A rail cart's far buffers stand on short tube posts. This part closes a post's end and holds the buffer.

- Post: steel tube, 76 mm outside and 66 inside, on the buffer's axis.
- Buffer: cellular polyurethane, 100 mm in diameter, with a flat back and a central M12 stud 30 mm long. It must be replaceable from outside, with no access into the tube.
- Load: the laden cart, 3,200 kg at 0.66 m/s, on two buffers that give 70 mm. That is about 10 kN each, spread over the buffer's back.
- Indoors; 80 a year.

Nobody can hold a nut inside the closed post, so the buffer's stud has to screw into the part itself. A plate of 15 mm gives M12 one and a quarter diameters of thread. The stud's other 15 mm end in the hollow tube.

The disc is 100 mm in diameter, like the buffer, so the foam's back is supported right to its edge. It stands 12 mm out round the tube, which leaves a ledge for a fillet weld all round. Under 10 kN the disc presses on the tube's ring and bends by well under 20 MPa; the thread sets the thickness, not the load.

Laser-cut S235 plate is enough: one round outline and one hole to tap.

The model, in CadQuery:

```python
"""Buffer seat."""

import cadquery as cq

CORNER_T = 15
BUFFER_D = 100

seat = (
    cq.Workplane("XY")
    .circle(BUFFER_D / 2)
    .circle(12 / 2)
    .extrude(CORNER_T)
)

result = seat
```
